Each folding arm of a small quadcopter turns by hand on an upright hinge and must click into its open and folded positions. This part does the clicking. Distances are from the hinge axis.

- The arm's root is a plastic ring of 6.9 mm radius and 8 mm height. It narrows to 6.8 mm at the top, and the hinge's play lets it shift by 0.1 mm. It has two V notches: open, about 1.8 mm deep with flanks at 48° to the line between the slots; folded, about 1.0 mm deep at 40°.
- The body offers two upright slots, 0.55 mm wide, 3.2 mm deep and open above. Their back faces lie 7.1 mm from the axis. The inner edges are 17.9 mm apart and the closed ends 20.2 mm.
- The slots' middle is 1.2 mm to one side of the axis. Their floors lie 3.9 mm above the ring's underside.
- Leaving the open notch must take 0.15 to 0.45 N m.
- 1,000 folds, without scoring the ring.
- 400,000 a year.

There is only about 0.2 mm between the slots' backs and the ring, so a coil spring has no room. A flat leaf with a formed nose does.

I blank it from hard 301 strip, 0.25 mm thick, 20 mm long and 10 mm wide. The nose is 1.65 mm high with a 1.0 mm inner radius, four times the thickness, and is formed across the grain. Its flanks slope at 50°, steeper than either notch, so at rest the smooth round bears and not a flank.

At about 17 N/mm and 1.4 mm of bending, the leaf presses with some 23 N on the ring's round. That should give 0.2 to 0.3 N m at the open notch. The stress at the nose is 23 × 17.9 / 4 over 10 × 0.25² / 6, about 1,000 MPa. Life therefore has to be tested. So does set: full-hard 301 is sure of only some 965 MPa before it yields, so the strip must be ordered harder, to yield at 1,200 MPa or more.

Toward its ends the leaf tapers to 3.2 mm, which spreads the bending. The ends lie loose in the slots and can rock. Tumbling removes burrs that would cut the ring.

The part in CadQuery (millimetres):

```python
"""Detent leaf, drawn lying down. The back of its ends is z = 0; in place, z points to the hinge axis and x points up."""

import math
import cadquery as cq

LEAF_L, LEAF_W, LEAF_END_W, LEAF_END_L, LEAF_T, LEAF_CORNER = 20.0, 10.0, 3.2, 1.4, 0.25, 0.4  # tapered, so that it is more evenly stressed
LEAF_NOSE, LEAF_FLANK, LEAF_BEND = 1.65, 50, 1.0  # height, slope and inner radius of its nose


def tan(degrees):
    return math.tan(math.radians(degrees))


def leaf_apex():
    """Where the flanks of the leaf's nose would meet: height, and half the width at their foot."""
    height = LEAF_NOSE + (LEAF_BEND + LEAF_T / 2) * (1 / math.cos(math.radians(LEAF_FLANK)) - 1)
    return height, height / tan(LEAF_FLANK)


def leaf_outline(half_length, half_nose):
    """Its corners, across and along: wide over the nose, and narrow at both ends."""
    quarter = [(LEAF_W / 2, half_nose), (LEAF_END_W / 2, half_length - LEAF_END_L), (LEAF_END_W / 2, half_length)]
    half = quarter + [(-x, y) for x, y in quarter[::-1]]
    return half + [(-x, -y) for x, y in half]


(height, foot), r, middle = leaf_apex(), LEAF_BEND + LEAF_T / 2, LEAF_T / 2
half_nose = foot + r * tan(LEAF_FLANK / 2)


def leaf_bends(side):
    """Start and end of each of the three bends, along and up, at a distance above the middle of the sheet."""
    sin, cos = math.sin(math.radians(LEAF_FLANK)), math.cos(math.radians(LEAF_FLANK))
    foot_r, nose_r = r - side, r + side
    half = [
        (-half_nose, middle + side),
        (-half_nose + foot_r * sin, middle + r - foot_r * cos),
        (-nose_r * sin, middle + LEAF_NOSE - r + nose_r * cos),
    ]
    return half + [(-y, z) for y, z in half[::-1]]


def add_bends(profile, points):
    """Draws straight lines between the bends, and tangent arcs round them."""
    for start, end in zip(points[::2], points[1::2]):
        profile = profile.lineTo(*start).tangentArcPoint(end, relative=False)
    return profile


profile = add_bends(cq.Workplane("YZ").moveTo(-LEAF_L, 0), leaf_bends(-middle))
profile = profile.lineTo(LEAF_L, 0).lineTo(LEAF_L, LEAF_T)
profile = add_bends(profile, leaf_bends(middle)[::-1]).lineTo(-LEAF_L, LEAF_T).close()

corners = leaf_outline(LEAF_L / 2, half_nose)
outline = cq.Sketch().polygon(corners + corners[:1]).vertices().fillet(LEAF_CORNER).reset()

leaf = profile.extrude(LEAF_W, both=True).intersect(
    cq.Workplane("XY").placeSketch(outline).extrude(2 * LEAF_NOSE, both=True)
)

result = leaf
```
